- Level strip in a play-free crossed hinge. Two work side by side, 52 mm apart, and hold the hinge against fore-and-aft thrust and sideways load.
- 600 a year.
- Datum: the hinge's axis. The strip is gripped on two seats, 10 mm apart and each 12.5 mm long, with an M4 thread 11.25 mm from the axis in each.
- Across, there is 13 mm between the hinge's upright leaf and the outer face of the parts.
- It bends about 6.5° one way and 5° the other per stroke, 10.6° at most.
- Thrust: 20 N shared by the pair. Side load: 20 N at the specimen, 305 mm ahead of the hinge.
- The thrust may move the hinge by no more than 0.5 µm.
- Air at -35 to 30 °C, no lubricant.

The strip must be soft in bending and stiff along its length. A thin flat strip is both, and beryllium copper stands the bend: 130,000 x 0.3 x 0.185/(2 x 10) = 361 MPa at the 10.6° extreme.

The size is 35 x 12 x 0.3 mm. The length fills both seats, and the width leaves 1 mm to the upright leaf. Under thrust the pair stretches 20 x 10/(130,000 x 2 x 12 x 0.3) = 0.0002 mm, or 0.2 µm.

The side load is the harder one. It puts 20 x 305/52 = 117 N into each strip, pulling one and pushing the other. That is 50 MPa across a screw hole, and the pushed strip buckles only near 1,400 N.

One 4.2 mm hole at each end clears an M4 screw. The outline and holes are photo-etched from mill-hardened strip, which leaves no burrs. A laser would soften the edges and give off toxic beryllium fume.

The part in CadQuery (millimetres):

```python
"""Cross leaf. z = 0 is its underside; the hinge's axis lies along y at half its thickness."""

import cadquery as cq

SIDES = (-1, 1)

LEAF_T = 0.3
LEAF_FREE = 10
LEAF_GRIP = 12.5
CROSS_W = 12
LEAF_HOLE = (LEAF_FREE + LEAF_GRIP) / 2

leaf = (
    cq.Workplane("XY")
    .box(LEAF_FREE + 2 * LEAF_GRIP, CROSS_W, LEAF_T, centered=(True, True, False))
    .edges("|Z")
    .fillet(2)
    .faces(">Z")
    .workplane(origin=(0, 0, LEAF_T))
    .pushPoints([(s * LEAF_HOLE, 0) for s in SIDES])
    .hole(4.2)
)

result = leaf
```
